A small plastic cover closes the opening that gives access to the plug of a motor's brake. The joint between cover and motor has to keep coolant and oily water out, to IP67. Everything is centred on the opening.
- Motor side: a milled flat, over 26 mm long and 25.5 mm wide at its narrow end, with a round opening of 19 mm.
- Cover side: 26.6 mm square, with a moulded underside that may be slightly uneven. Its hollow reaches 10.3 mm from the centre along both middle lines.
- Four M2.5 screws on a 19.2 mm square, in blind threads.
- The joint is opened only for service.
- 8,000 a year.

Both faces are flat, so a sheet gasket seals them without a groove in either part. Nitrile rubber withstands oil and coolant.

The sheet is 1 mm thick and is squeezed by 20 %, to 0.8 mm. That takes up the unevenness of a moulded face, which a thin paper gasket would not.

The outline is 25.4 mm square with 2 mm corners, so it stays inside the flat. Its opening matches the motor's 19 mm. The narrowest sealing band lies beside the cover's hollow: 12.7 - 10.3 = 2.4 mm. Between the opening and each 3 mm screw hole 2.6 mm of rubber remains, so water that creeps in along a screw is still stopped.

With one thickness and a plain outline, it is cut from sheet on a steel-rule die, which costs little to make.

CAD program (build123d, mm):

```python
"""Cover gasket."""

from build123d import *

POWER_W = 35
POWER_PITCH = 27
POWER_TAIL_D = 25
GASKET_T = 1
PAD_W = 26
PAD_WINDOW_D = 19
COVER_PITCH = 19.2
TURRET_R = 2.5
SIGNAL_W = 24
SIGNAL_PITCH = 18
SIGNAL_TAIL_D = 12.5
CLEAR = {2.5: 2.9, 3: 3.4, 4: 4.5, 5: 5.5}


def square_of(pitch):
    return [(a * pitch / 2, b * pitch / 2) for a, b in ((1, 1), (-1, 1), (-1, -1), (1, -1))]


GASKETS = {"power": (POWER_W, 3.8, POWER_TAIL_D + 1, POWER_PITCH, CLEAR[3], GASKET_T),
           "cover": (PAD_W - 0.6, 2, PAD_WINDOW_D, COVER_PITCH, 3, GASKET_T),
           "signal": (SIGNAL_W, TURRET_R, SIGNAL_TAIL_D + 1, SIGNAL_PITCH, 3, GASKET_T)}


def gasket(side, corner, opening, pitch, hole, thickness):
    with BuildPart() as sheet:
        with BuildSketch():
            RectangleRounded(side, side, corner)
            Circle(opening / 2, mode=Mode.SUBTRACT)
            with Locations(*square_of(pitch)):
                Circle(hole / 2, mode=Mode.SUBTRACT)
        extrude(amount=thickness)
    return sheet.part


result = gasket(*GASKETS['cover'])
```
